Datum: the face that clamps the cable lug; distances run back into the plug.

- The piece is cast into an insulating resin cone and draws the plug onto a stud.
- Stud: 5/8-11 UNC, reaching 22.2 mm in, pulling with up to 29 kN.
- Lug: soft aluminium with an 18 mm hole and flats 29 mm wide. Keep the mean pressure below 80 MPa.
- Resin cone: 37 mm across at 0.25 mm, 58.5 mm at 103.25 mm. Where resin covers the metal's shank it must be 8 mm thick or more. The first 29 mm lie inside a live shield, free of field.
- The resin turns this piece with 81 N m.
- Another metal insert, 28 mm across, starts at 99.75 mm. It senses voltage through the resin, which needs about 1 pF, with 15 mm of resin or more between.
- Needed: 30,000 a year.

Pressure on the lug asks for a wide face, and resin thickness asks for a thin shank. So I give it a head and a waist.

The head is 30 mm across and bears on about 450 mm²: 64 MPa. Its 2 mm rim is meant to stand clear of the resin, which would be too thin there. Behind it a cone leads down to a 21.7 mm waist with 8.2 mm of resin over it. The waist then widens with the plug, through a 24 mm knurled band to 27 mm, on gentle 10 mm blends. The widening keys the piece in the resin, and the knurl takes the torque at 8 MPa.

If the whole pull crosses the waist outside the thread, 172 mm² carries 169 MPa. 6061-T6 yields at 275.

The thread is 27 mm deep and the drill goes to 34 mm, so the tap has room for chips. At 80 mm long, the domed end leaves 20 mm of resin before the other insert, for about 1 pF. It is turned from bar.

CAD program (FreeCAD, mm):

```python
"""Plug contact."""

import FreeCAD as App
import Part
from FreeCAD import Vector
import math

DRILL_POINT = math.tan(math.radians(20))
THREAD_D = 15.875
CONTACT_D, CONTACT_L, CONTACT_DOME = 27, 80, 10  # ends 20 mm from the hex insert, to which it couples about 1 pF
CONTACT_FACE_D, CONTACT_HEAD_L = 30, 4.5  # a coned head, not the epoxy, bears on the spade
CONTACT_PROUD = 2  # the head's rim stands clear of the resin, which would be too thin to cast round it
WAIST_D, WAIST_END, WAIST_ROOT, WAIST_BLEND = 21.5, 34, 1.5, 10  # widens with the cone and keeps 8 of resin over it
CONTACT_KNURL_D, CONTACT_KNURL = 24, (16, 27)  # lies inside the inner shield, out of the field; drawn smooth, to be knurled when it is turned
TAP_DEPTH, TAP_DRILL, TAP_DRILL_DEPTH = 27, 13.5, 34


def section(*corners):
    """A face in the XZ plane; a corner is (x, z), or (x, z, radius) if it is rounded."""
    points = [Vector(corner[0], 0, corner[1]) for corner in corners]
    edges = []
    last = points[-1]
    for i, corner in enumerate(corners):
        point = points[i]
        if len(corner) == 2:
            edges.append(Part.LineSegment(last, point).toShape())
            last = point
            continue
        radius = corner[2]
        back = (points[i - 1] - point).normalize()
        ahead = (points[(i + 1) % len(points)] - point).normalize()
        half = back.getAngle(ahead) / 2
        length = radius / math.tan(half)
        start, end = point + back * length, point + ahead * length
        middle = point + (back + ahead).normalize() * (radius / math.sin(half) - radius)
        edges.append(Part.LineSegment(last, start).toShape())
        edges.append(Part.Arc(start, middle, end).toShape())
        last = end
    return Part.Face(Part.Wire(edges))


def contact_outline():
    """The corners (x, radius) of the plug contact from its head to its dome; the waist keys it in the epoxy."""
    knurl = [(x, CONTACT_KNURL_D / 2, WAIST_BLEND) for x in CONTACT_KNURL]
    return [(CONTACT_PROUD, CONTACT_FACE_D / 2), (CONTACT_HEAD_L, WAIST_D / 2, WAIST_ROOT), *knurl,
            (WAIST_END, CONTACT_D / 2, WAIST_BLEND), (CONTACT_L, CONTACT_D / 2, CONTACT_DOME)]


def contact_form():
    """The plug contact before it is drilled."""
    profile = section((0, 0), (0, CONTACT_FACE_D / 2), *contact_outline(), (CONTACT_L, 0))
    return profile.revolve(Vector(0, 0, 0), Vector(1, 0, 0), 360)


thread, drill = THREAD_D / 2, TAP_DRILL / 2
hole = section((0, 0), (0, thread), (TAP_DEPTH, thread), (TAP_DEPTH, drill), (TAP_DRILL_DEPTH, drill),
               (TAP_DRILL_DEPTH + drill * DRILL_POINT, 0)).revolve(Vector(0, 0, 0), Vector(1, 0, 0), 360)

result = contact_form().cut(hole)
Part.show(result)
```
